Please design the left side rail for the base of a desktop equipment rack; 4,000 a year, indoors.

Datum: the rail's front end, on its underside, in the plane of the post's web face. x runs inward, y back, z up.

- Post, leaning back 8°: its web bears on the rail at x = 0. Two M5 countersunk screws (8 mm heads, 90°) enter from outside at y = 16, z = 10.5 and 34.5. At z = 42 the web ends at y = 41. Behind it runs a leg at x = 10.5 to 12, whose heel stands at z = 1.66, y = 39 to 53, coats included. The front flange reaches x = 24.5.
- Cross bar: its lower fold ends at x = 28.5.
- Two 22 mm adhesive feet: x = 12.75, y = 25 and 278.
- Earth: an M5 clinch stud for a ring lug.

The post brings 245 N down, acting at y = 186.

The post hands over 245 N x 0.170 m = 41.6 N·m at its screws, so the rail is a beam first. I fold it from 1.5 mm S235, laser-cut and powder coated: a 42 mm wall outside the web, a 28.5 mm floor, a 7 mm lip and an 8 mm top flange. The lip fits between the post's flange and the bar's fold.

The top flange can't pass the post's web. It starts behind it and slants out to full width at y = 70, and the wall edge dips into an R15 scoop instead of a notch. The rear foot's 156 N bends that section with 37 N·m, about 66 MPa before twist.

The wall's front edge follows the 8° lean. The upper screw sits 7.5 mm below the top edge, and the countersinks go 1 mm deep. The floor's flat just takes the feet, and the rail ends 1 mm behind the rear one. The stud's 5 mm hole is at y = 240, clear of that foot. The coat is kept off the floor around it and off the countersinks, so that the lug earths the rail and the screws bond the post to it.

The part in CadQuery (millimetres):

```python
"""Left rail."""

from math import radians, tan
import cadquery as cq

T = 1.5  # thickness
BEND_R = 1.5
BEND_OUT = BEND_R + T
CORNER_R = 2
LEAN = 8
SLOPE = tan(radians(LEAN))
RAIL_L, RAIL_H, RAIL_W = 290, 42, 28.5
TOP_FLANGE_W, RAIL_LIP = 8, 7
WALL_TOP = RAIL_H - BEND_OUT  # where the top bend begins
RUN_OUT_Y = (45.5, 55, 70)  # where the slant enters the bend, leaves it, and meets the flange's edge
NOSE_EDGE = [(WALL_TOP * SLOPE, RAIL_H, CORNER_R), (24, RAIL_H, 15), (41, WALL_TOP - T, 15)]  # y, z, radius
THREAD = 5
CLEAR_D = 6
HEAD_D = 8
SIDE_SCREW_Y, SIDE_SCREW_Z = 16, (10.5, 34.5)  # on the rail's wall
EARTH_X = 16
EARTH_Y = 240


def side_rail():
    """Left hand. Origin at the outer front corner of the underside, T outside the post's web face; x inward, y to the rear."""
    m = T / 2
    bend_in, bend_out, full_width = RUN_OUT_Y
    rail = (
        cq.Workplane("XZ")
        .moveTo(TOP_FLANGE_W, RAIL_H)
        .lineTo(BEND_OUT, RAIL_H)
        .tangentArcPoint((-BEND_OUT, -BEND_OUT))
        .lineTo(0, BEND_OUT)
        .tangentArcPoint((BEND_OUT, -BEND_OUT))
        .lineTo(RAIL_W - BEND_OUT, 0)
        .tangentArcPoint((BEND_OUT, BEND_OUT))
        .lineTo(RAIL_W, RAIL_LIP)
        .lineTo(RAIL_W - T, RAIL_LIP)
        .lineTo(RAIL_W - T, BEND_OUT)
        .tangentArcPoint((-BEND_R, -BEND_R))
        .lineTo(BEND_OUT, T)
        .tangentArcPoint((-BEND_R, BEND_R))
        .lineTo(T, WALL_TOP)
        .tangentArcPoint((BEND_R, BEND_R))
        .lineTo(TOP_FLANGE_W, RAIL_H - T)
        .close()
        .extrude(-RAIL_L)
    )

    # Beside the post the wall stays flat; its edge follows the lean and dips into the scoop
    front = cq.Workplane("XY", origin=(0, 0, BEND_OUT)).box(TOP_FLANGE_W, bend_in, RAIL_H, centered=False)
    nose = (
        cq.Workplane("YZ")
        .polyline([(0, BEND_OUT), *[corner[:2] for corner in NOSE_EDGE], (bend_in, WALL_TOP), (bend_in, BEND_OUT)])
        .close()
        .extrude(T)
    )
    for y, z, radius in NOSE_EDGE:
        nose = nose.edges(cq.selectors.NearestToPointSelector((m, y, z))).fillet(radius)
    rail = rail.cut(front).union(nose)

    # The slant winds through the bend and crosses the flange
    quarter = BEND_OUT + T
    bend_slant = (
        cq.Workplane("ZX", origin=(BEND_OUT, bend_in, WALL_TOP))
        .moveTo(quarter / 2, -quarter / 2)
        .rect(quarter, quarter)
        .twistExtrude(bend_out - bend_in, 90)
    )
    flange_slant = (
        cq.Workplane("XY", origin=(0, 0, WALL_TOP))
        .polyline([(BEND_OUT, bend_in), (TOP_FLANGE_W, bend_in), (TOP_FLANGE_W, full_width), (BEND_OUT, bend_out)])
        .close()
        .extrude(BEND_OUT)
    )
    rail = rail.cut(bend_slant).cut(flange_slant)

    # Free corners of the lip and the top flange
    lip_front = cq.selectors.NearestToPointSelector((RAIL_W - m, 0, RAIL_LIP))
    lip_rear = cq.selectors.NearestToPointSelector((RAIL_W - m, RAIL_L, RAIL_LIP))
    flange = cq.selectors.NearestToPointSelector((TOP_FLANGE_W, RAIL_L, RAIL_H - m))
    rail = rail.edges(lip_front + lip_rear + flange).fillet(CORNER_R)

    return (
        rail.copyWorkplane(cq.Workplane("ZY"))
        .pushPoints([(z, SIDE_SCREW_Y) for z in SIDE_SCREW_Z])
        .cskHole(CLEAR_D, HEAD_D, 90, T)
    )


rail = (
    side_rail()
    .copyWorkplane(cq.Workplane("XY", origin=(EARTH_X, EARTH_Y, T)))
    .hole(THREAD, T)
)

result = rail
```
